Rear closure and pivot of a 17.2 bar air cylinder. Datum: the barrel-side face F, on the cylinder's axis.
- Barrel: end 56.22 mm outside, 51.8 mm inside, reaching 3.97 mm behind F. A 1.78 mm O-ring seals inside it.
- Piston: 50.7 mm across, stops on F.
- Four 5/16-24 tie rods on a 46.7 mm square; their nuts seat 25.4 mm behind F and pull 9.4 kN each.
- Hose: 3/8-18 NPT from one side, 14.3 mm behind F, feeding the piston's centre.
- Pivot: bought lined spherical bearing, race 25.4 mm across, 12.7 mm wide, 0.75 mm chamfers. Its centre is 47.6 mm behind F, its pin square to axis and port. Squeezing the race pinches the ball.
- Worst load: 15.7 kN along the axis, through the pin.
- Body within 70 mm square. Dusty hall.
- 400 a year; no casting patterns, no taper pipe tap.

The pin load must reach four tie rods, so I mill eye and plate as one piece from square S355 bar, with no joint between them.

The eye is as thick as the race, 12.7 mm. Its 19.05 mm radius leaves 6.4 mm of steel each side of the seat: 15,700 / (2 × 6.4 × 12.7) = 97 MPa. A 1.5 mm radius eases its root.

The seat is 25.39 mm, only 0.01 mm under the race, so the ball stays free. A conical shoulder stops the race on one side and a lip staked over its chamfer holds the other.

In the front face, a groove from 49 to 56.3 mm takes the barrel, and the spigot inside it carries the O-ring. The port sits between groove and rear face, with about 2 mm of steel to the groove and 2.5 mm to the face. It is bored and threaded on the lathe, for want of a taper tap, and opens into a 16 mm pocket behind the piston.

CAD program (CadQuery, mm):

```python
"""Cap. The rear face is at z = 0. The machines make it unstaked."""

import math
import cadquery as cq

IN = 25.4
block = 2.5 * IN
corner_radius = 0.8
edge_break = 0.5
lead_in = 0.5
cap_length = 1 * IN
drill_point = 140
eye_radius = 3 / 4 * IN
eye_thickness = 1 / 2 * IN
eye_offset = 7 / 8 * IN
eye_root_radius = 1.5
race_d = 1 * IN
race_chamfer = 0.75
race_press = 0.01  # an M7 seat: light, so that the race does not close on the lined ball; shoulder and stake hold it
seat_d = race_d - race_press
seat_land = 0.2  # on the conical shoulder that the race's chamfer stops on
seat_lip_d = seat_d - 2 * (race_chamfer - seat_land)
stake_ring_d = 27
stake_depth = 0.5
tie_square = 1.84 * IN
tie_hole_d = 8.2
groove_depth = 5 / 32 * IN
groove_outer_d = 56.3
spigot_d = 49
groove_chamfer = 0.3
port_taper = 1 / 16  # on the diameter
port_d = 0.667 * IN  # major diameter at the face
port_minor_d = 0.589 * IN  # at the face
port_thread_depth = 1 / 2 * IN  # a fitting is hand-tight at 6.1 and wrench-tight at 10.3
port_drill = 13.5
port_drill_depth = 15.5
port_mouth_d = 17.3
passage_d = 9.5
passage_depth = 28
cap_port_z = 7 / 16 * IN
pocket_d = 16
pocket_depth = 17.5
tie_places = [(sx * tie_square / 2, sy * tie_square / 2) for sx, sy in ((-1, 1), (-1, -1), (1, -1), (1, 1))]


def point_length(d):
    """Length of a drill's point."""
    return d / 2 / math.tan(math.radians(drill_point / 2))


def turned(*points):
    """Solid of revolution about the z axis, from (radius, z) corners."""
    return cq.Workplane("XZ").polyline(points).close().revolve(360, (0, 0, 0), (0, 1, 0))


def about_pin(*points):
    """Solid of revolution about the eye's pin, from (radius, height) corners; height runs toward -x."""
    return turned(*points).rotate((0, 0, 0), (0, 1, 0), -90).translate((0, 0, -eye_offset))


def rims(part, d):
    """The round edges of diameter d."""
    return part.edges("%CIRCLE").filter(lambda e: abs(2 * e.radius() - d) < 1e-3)


def sink_depth(d, mouth_d, taper=0):
    """How deep a 90 degree countersink meets a hole that is d across at the face."""
    return (mouth_d - d) / (2 - taper)


def port(z):
    """A taper pipe port in the +y side, with its passage toward the axis."""
    sunk = sink_depth(port_d, port_mouth_d, port_taper)
    passage_start = port_drill_depth + point_length(port_drill) - point_length(passage_d)
    way = turned(
        (0, 0),
        (port_mouth_d / 2, 0),
        (port_mouth_d / 2 - sunk, -sunk),
        ((port_d - port_taper * port_thread_depth) / 2, -port_thread_depth),
        ((port_minor_d - port_taper * port_thread_depth) / 2, -port_thread_depth),
        ((port_minor_d - port_taper * port_drill_depth) / 2, -port_drill_depth),
        (port_drill / 2, -port_drill_depth),
        (passage_d / 2, -passage_start),
        (passage_d / 2, -passage_depth),
        (0, -passage_depth - point_length(passage_d)),
    )
    return way.rotate((0, 0, 0), (1, 0, 0), -90).translate((0, block / 2, z))


def barrel_groove(face_z, way):
    """The barrel's groove in the face at face_z; way is +1 or -1, into the block."""
    inner, outer, c = spigot_d / 2, groove_outer_d / 2, groove_chamfer
    corners = [(inner - c, 0), (inner, c), (inner, groove_depth), (outer, groove_depth), (outer, c), (outer + c, 0)]
    return turned(*[(r, face_z + way * depth) for r, depth in corners])


def square_block(side, length):
    return (
        cq.Workplane("XY")
        .box(side, side, length, centered=(True, True, False))
        .edges("|Z").fillet(corner_radius)
        .faces("|Z").edges().chamfer(edge_break)
    )


staked = True

# Eye, cut from the same blank
eye = (
    cq.Workplane("YZ")
    .moveTo(-eye_radius, 0)
    .lineTo(-eye_radius, -eye_offset)
    .threePointArc((0, -eye_offset - eye_radius), (eye_radius, -eye_offset))
    .lineTo(eye_radius, 0)
    .close()
    .extrude(eye_thickness / 2, both=True)
)
cap = square_block(block, cap_length).union(eye)
eye_root = cq.selectors.BoxSelector(
    (-eye_thickness / 2 - 1, -eye_radius - 1, -1), (eye_thickness / 2 + 1, eye_radius + 1, 1), boundingbox=True
)
cap = cap.edges(eye_root).fillet(eye_root_radius)

# Bearing seat; the race is pressed down to a conical shoulder at the far side
seat, ring, face = seat_d / 2, stake_ring_d / 2, eye_thickness / 2
cap = cap.cut(
    about_pin(
        (0, face),
        (seat, face),
        (seat, race_chamfer - face),
        (seat_lip_d / 2, seat_land - face),
        (seat_lip_d / 2, -face),
        (0, -face),
    )
)

# A ring punch sinks a groove and closes a lip over the race's upper chamfer; the paint is masked off it
if staked:
    cap = cap.union(about_pin((seat, face), (seat - race_chamfer, face), (seat, face - race_chamfer)))
    cap = cap.cut(about_pin((ring - stake_depth, face), (ring + stake_depth, face), (ring, face - stake_depth)))
else:
    cap = rims(cap, seat_d).edges("<X").chamfer(groove_chamfer)  # lead-in on the side that the race enters

# Barrel groove, air pocket and port
pocket = turned(
    (0, cap_length),
    (pocket_d / 2 + lead_in, cap_length),
    (pocket_d / 2, cap_length - lead_in),
    (pocket_d / 2, cap_length - pocket_depth),
    (0, cap_length - pocket_depth - point_length(pocket_d)),
)
cap = cap.cut(barrel_groove(cap_length, -1)).cut(pocket).cut(port(cap_port_z))

# Tie-rod holes
cap = (
    cap.copyWorkplane(cq.Workplane("XY", origin=(0, 0, cap_length)))
    .pushPoints(tie_places)
    .hole(tie_hole_d)
)
cap = rims(cap, tie_hole_d).chamfer(groove_chamfer)

result = cap
```
